Between two end covers, this middle housing of a cutter's motor holds the stator and guides its cooling air. Datum is the motor axis at the mounting flange, z along the rotor, x the long way: the lower cover ends at z 20 in a 110 x 82 mm oval, the upper begins at z 92 at 118 x 90 mm; 3.5 mm self-tapping screws enter at (±30.5, ±29.5) from below and (±42, ±14) from above, each through a 5.8 mm spigot on the cover that reaches 1.5 mm into this part and locates it. Inside are a 64 mm fan up to z 28; a steel ring, 75.5 x 64 mm, z 32 to 88, 0.55 kg; two 130° magnets within it, z 36 to 84, centred on ±y; a 48 mm armature core, with 42 mm windings down to z 30; and a 1.8 mm earth wire to pass the fan at (−20, 35). Mains parts are near; 500 a year.

One moulding in flame-retardant PA6-GF30 insulates, locates and ducts. The wall is 2.5 mm, and the oval's growth from one cover to the other gives the outside 3.3° of draft.

A baffle at z 29.5 closes the section except for a 50 mm eye. The fan, 1.5 mm below it, can therefore only draw air through the motor. Its upper face at z 32 is also the shelf for the steel ring, which six ribs centre in a 75.6 mm seat, leaving a thin gap for glue.

Each magnet stands on two 4 mm high ribs, between two fingers that set its angle. The fingers stop at 26 mm radius, 2 mm from the armature core.

The earth wire gets its own tube, 3.4 mm in bore, outside the fan's reach. Screw bosses are tied to the wall by ribs and have 3.1 mm pilots. Two cores, one from each end, meet at the baffle, so no slide is needed.

The model, in CadQuery:

```python
"""Shell."""

from math import cos, hypot, radians, sin
import cadquery as cq

DRAFT = 1
OVAL, WALL = 14, 2.5  # half the distance between the ends' centres
SHELL_Z, SHELL_R = (20, 92), (41, 45.2)
LOWER_SCREWS, UPPER_SCREWS = (61, 59), (84, 28)
LOWER_BOSS_Z = 33
UPPER_PILOT_Z = 76
BAFFLE_Z = 29.5
BAFFLE_EYE = 50
RING_D = (64, 75.5)
RING_Z = (32, 88)
MAGNET_Z = (36, 84)
MAGNET_ARC = 130
FINGER_R, FINGER_T, FINGER_Z = (26, 31.7), 2.4, 48  # set the magnets to the brushes
EARTH_TUBE = (-20, 35)
CENTRE = [(0, 0)]


def polar(r, angle):
    return r * cos(radians(angle)), r * sin(radians(angle))


def corners(size):
    return [(i * size[0] / 2, j * size[1] / 2) for i in (-1, 1) for j in (-1, 1)]


def rod(points, d, z0, z1):
    return cq.Workplane("XY", origin=(0, 0, z0)).pushPoints(points).circle(d / 2).extrude(z1 - z0)


def drafted(points, d, z0, z1, draft=DRAFT):
    """A boss or cored hole, d across at z0, that narrows toward z1."""
    return (
        cq.Workplane("XY", origin=(0, 0, z0))
        .pushPoints(points)
        .circle(d / 2)
        .extrude(z1 - z0, taper=draft)
    )


def slab(z0, z1):
    return cq.Workplane("XY", origin=(0, 0, z0)).rect(140, 140).extrude(z1 - z0)


def oval(radii, heights, inset=0):
    """The motor's tapered oval between two heights, less a wall."""
    r0, r1 = (r - inset for r in radii)
    z0, z1 = heights
    return (
        cq.Workplane("XY", origin=(0, 0, z0))
        .slot2D(2 * (OVAL + r0), 2 * r0)
        .workplane(offset=z1 - z0)
        .slot2D(2 * (OVAL + r1), 2 * r1)
        .loft(ruled=True)
    )


def rib(start, end, width, z0, z1, draft=0.5):
    """A drafted rib, its root at z0."""
    (x0, y0), (x1, y1) = start, end
    plane = cq.Plane(
        origin=((x0 + x1) / 2, (y0 + y1) / 2, z0),
        xDir=(x1 - x0, y1 - y0, 0),
        normal=(0, 0, z1 - z0),
    )
    return cq.Workplane(plane).rect(hypot(x1 - x0, y1 - y0), width).extrude(abs(z1 - z0), taper=draft)


def outward(x, y, length=20):
    """A point further out than (x, y), square to the oval's wall."""
    dx = x - OVAL * (1 if x > 0 else -1)
    scale = length / hypot(dx, y)
    return x + scale * dx, y + scale * y


(low, top), deck, inner = SHELL_Z, RING_Z[0], SHELL_R[0] - WALL
lower_screws, upper_screws = corners(LOWER_SCREWS), corners(UPPER_SCREWS)

inside = slab(BAFFLE_Z, deck)  # the fan draws through the baffle's eye, and so through the motor
for angle in (0, 70, 110, 180, 250, 290):  # centre the flux ring
    inside = inside.union(rib(polar(RING_D[0] / 2, angle), polar(70, angle), 2.4, deck, RING_Z[1] - 14))
for x, y in lower_screws:
    inside = inside.union(rib((x, y), outward(x, y), 4, BAFFLE_Z, low))
for x, y in upper_screws:
    inside = inside.union(rib((x, y), outward(x, y), 2.6, deck, top))
inside = (
    inside.union(drafted(lower_screws, 9.1, BAFFLE_Z, low))
    .union(drafted(lower_screws, 8.8, deck, LOWER_BOSS_Z))
    .union(drafted(upper_screws, 9.6, deck, top, draft=0.55))
    .union(drafted([EARTH_TUBE], 9, BAFFLE_Z, low))  # leads the earth wire past the fan
    .cut(rod(CENTRE, RING_D[1] + 0.1, deck, top))
)
for pole in (90, 270):
    for side in (-1, 1):  # each magnet stands on two ribs, between two fingers
        rest = rib((FINGER_R[0], 0), (FINGER_R[1], 0), FINGER_T, deck, MAGNET_Z[0])
        finger = rib(*[(r, side * (FINGER_T / 2 + 0.1)) for r in FINGER_R], FINGER_T, deck, FINGER_Z)
        inside = inside.union(rest.rotate((0, 0, 0), (0, 0, 1), pole + side * MAGNET_ARC / 4))
        inside = inside.union(finger.rotate((0, 0, 0), (0, 0, 1), pole + side * MAGNET_ARC / 2))
inside = inside.cut(drafted(CENTRE, BAFFLE_EYE, BAFFLE_Z, deck))
inside = inside.intersect(oval(SHELL_R, SHELL_Z, WALL / 2))

room = (
    oval(SHELL_R, SHELL_Z, WALL)
    .cut(slab(low, BAFFLE_Z))
    .union(oval((inner, inner - 0.2), (low, BAFFLE_Z)))
)

shell = (
    oval(SHELL_R, SHELL_Z)
    .cut(room)
    .union(inside)
    .cut(drafted([EARTH_TUBE], 3.4, low, deck))
    .cut(rod(lower_screws, 6, low, low + 1.7))
    .cut(drafted(lower_screws, 3.1, low, LOWER_BOSS_Z, 0.55))
    .cut(rod(upper_screws, 6, top - 1.7, top))
    .cut(drafted(upper_screws, 3.1, top, UPPER_PILOT_Z, 0.55))
    .cut(drafted(upper_screws, 6, BAFFLE_Z, UPPER_PILOT_Z, 0.55))
)

result = shell
```
